- Job: joins a blood pressure gauge's air tube to a cuff, and is unplugged by finger and thumb at each cuff change.
- Datum: the cuff end's tip, on the common axis.
- Cuff side: female Luer slip socket, 6% taper, mouth 4.270 to 4.315 mm. The mating cone must measure 3.925 to 3.990 mm at the datum and 4.375 to 4.440 mm at 7.5 mm from it. Tip radius 0.5 mm at most, opening 2.9 mm at most.
- Tube side, facing the other way: rubber tube, 5 mm bore, 10 mm outside, pushed on by hand without clip or glue.
- Loads: 0.4 bar of air; 20 N tug on the tube, straight or sideways; 60 N mm twist.
- Air path: 2 mm clear or more.
- Room: 28 mm long, 12 mm across, 5 g.
- Surroundings: -20 to 70 °C, ethanol wipes, no tarnish.
- Quantity: 100,000 a year.

Two seals on one axis, with a hole through both, suit a lathe. I turn the piece complete from C360 brass bar in one grip, so the cone runs true to the bore, then plate it with nickel against tarnish.

The cone is cut to 3.95 mm at the tip; plating brings it to 3.96, mid-band. Its 7.6 mm length holds the 7.5 mm of taper and a 0.1 mm root radius. A 2.7 mm bore leaves 0.63 mm of wall behind the tip's rounding and room for a 2.9 mm countersink.

The cone as drawn is a hazard: its 3.96 mm tip also enters the 4.27 mm Luer port of a drip line, and air at up to 0.4 bar would then go into a vein, which can kill. Nothing within the brief cures this, for any cone that seals in the cuff's Luer socket seals in the drip line's too. I therefore ask the lead engineer to change the brief's cuff side to the limb cuff pair of ISO 80369-5, whose sizes are set so as not to join a Luer; the cone and the cuff's socket must then both be redrawn to that standard. Until both are, I hold the part back from making.

For the tube, a 13° ramp rises to a 6.4 mm crest, a 28% stretch. Behind it a square step drops to a 5.1 mm shank, where the rubber closes and the step bites.

The 10 mm collar stops the tube's end. Its diamond knurl takes the twist, 6 N at each finger. It is 2.7 mm wide; a 7 mm one would break both the length and the mass limits.

The model, in FreeCAD, still has the Luer cone:

```python
"""Connector, stood on its tube end.

The origin is at the barb's nose, on the axis; the brief's datum, the cone's tip, is at the top, z = LENGTH = 24 mm.
"""

import math

import FreeCAD as App
import Part
from FreeCAD import Vector

LUER_TIP_D = 3.95
LUER_TAPER = 0.06  # on the diameter
LUER_L = 7.6
LUER_TIP_R = 0.3
LUER_ROOT_R = 0.1
COLLAR_D = 10
COLLAR_L = 2.7
COLLAR_CHAMFER = 0.15
KNURL_TEETH = 30
KNURL_HELIX = 45
KNURL_DEPTH = 0.2
KNURL_GROOVE_W = 0.5  # measured round the rim
NOSE_D = 4.8
NOSE_R = 0.4
CREST_D = 6.4
CREST_L = 0.2
BARB_L = 3.6
SHANK_D = 5.1
SHANK_L = 10.1
SHANK_ROOT_R = 0.2
BORE_D = 2.7  # one size right through
MOUTH_D = 2.9  # 90 degree countersink in the cone's tip
RAMP_Z = BARB_L - CREST_L
COLLAR_Z = BARB_L + SHANK_L
LUER_Z = COLLAR_Z + COLLAR_L
LENGTH = LUER_Z + LUER_L
LUER_ROOT_D = LUER_TIP_D + LUER_TAPER * LUER_L

ORIGIN = Vector(0, 0, 0)
AXIS = Vector(0, 0, 1)


def knurl_groove(hand):
    """One V groove across the collar; hand is 1 for right and -1 for left."""
    run_out = 0.1
    span = COLLAR_L + 2 * run_out
    twist = hand * math.degrees(span * math.tan(math.radians(KNURL_HELIX)) / (COLLAR_D / 2))
    half_w = KNURL_GROOVE_W / 2 * (KNURL_DEPTH + run_out) / KNURL_DEPTH
    r, z = COLLAR_D / 2, COLLAR_Z - run_out
    vee = Part.makePolygon([Vector(r - KNURL_DEPTH, 0, 0), Vector(r + run_out, -half_w, 0),
                            Vector(r + run_out, half_w, 0), Vector(r - KNURL_DEPTH, 0, 0)])
    spine = Part.Wire([Part.makeLine(ORIGIN, Vector(0, 0, span))])
    helix = Part.Wire(Part.makeHelix(360 * span / abs(twist), span, 1, 0, hand < 0).Edges)
    sweep = Part.BRepOffsetAPI.MakePipeShell(spine)
    sweep.setAuxiliarySpine(helix, True, False)
    sweep.add(vee)
    sweep.build()
    sweep.makeSolid()
    return sweep.shape().rotated(ORIGIN, AXIS, -twist / 2).translated(Vector(0, 0, z))


grooves = [knurl_groove(hand) for hand in (1, -1)]

half = [(0, 0), (NOSE_D / 2, 0), (CREST_D / 2, RAMP_Z), (CREST_D / 2, BARB_L),
        (SHANK_D / 2, BARB_L), (SHANK_D / 2, COLLAR_Z), (COLLAR_D / 2, COLLAR_Z), (COLLAR_D / 2, LUER_Z),
        (LUER_ROOT_D / 2, LUER_Z), (LUER_TIP_D / 2, LENGTH), (0, LENGTH), (0, 0)]
profile = Part.Face(Part.makePolygon([Vector(x, 0, z) for x, z in half]))
connector = profile.revolve(ORIGIN, AXIS, 360)


def corner(d, z):
    """The connector's round edge of diameter d at height z."""
    return [e for e in connector.Edges
            if isinstance(e.Curve, Part.Circle)
            and abs(e.Curve.Radius - d / 2) < 1e-4
            and abs(e.Curve.Center.z - z) < 1e-4]


connector = connector.makeFillet(NOSE_R, corner(NOSE_D, 0))
connector = connector.makeFillet(SHANK_ROOT_R, corner(SHANK_D, BARB_L) + corner(SHANK_D, COLLAR_Z))
connector = connector.makeChamfer(COLLAR_CHAMFER, corner(COLLAR_D, COLLAR_Z) + corner(COLLAR_D, LUER_Z))
connector = connector.makeFillet(LUER_ROOT_R, corner(LUER_ROOT_D, LUER_Z))
connector = connector.makeFillet(LUER_TIP_R, corner(LUER_TIP_D, LENGTH))

bore = Part.makeCylinder(BORE_D / 2, LENGTH)
mouth = Part.makeCone(0, MOUTH_D / 2, MOUTH_D / 2, Vector(0, 0, LENGTH - MOUTH_D / 2))
connector = connector.cut(bore).cut(mouth)

# turn the seam to where the grooves run out, so that it doesn't split the chamfers' lands
seam = math.degrees(COLLAR_L / 2 * math.tan(math.radians(KNURL_HELIX)) / (COLLAR_D / 2))
connector = connector.rotated(ORIGIN, AXIS, seam)
for groove in grooves:
    connector = connector.cut([groove.rotated(ORIGIN, AXIS, i * 360 / KNURL_TEETH) for i in range(KNURL_TEETH)])

result = connector.removeSplitter()
Part.show(result)
```
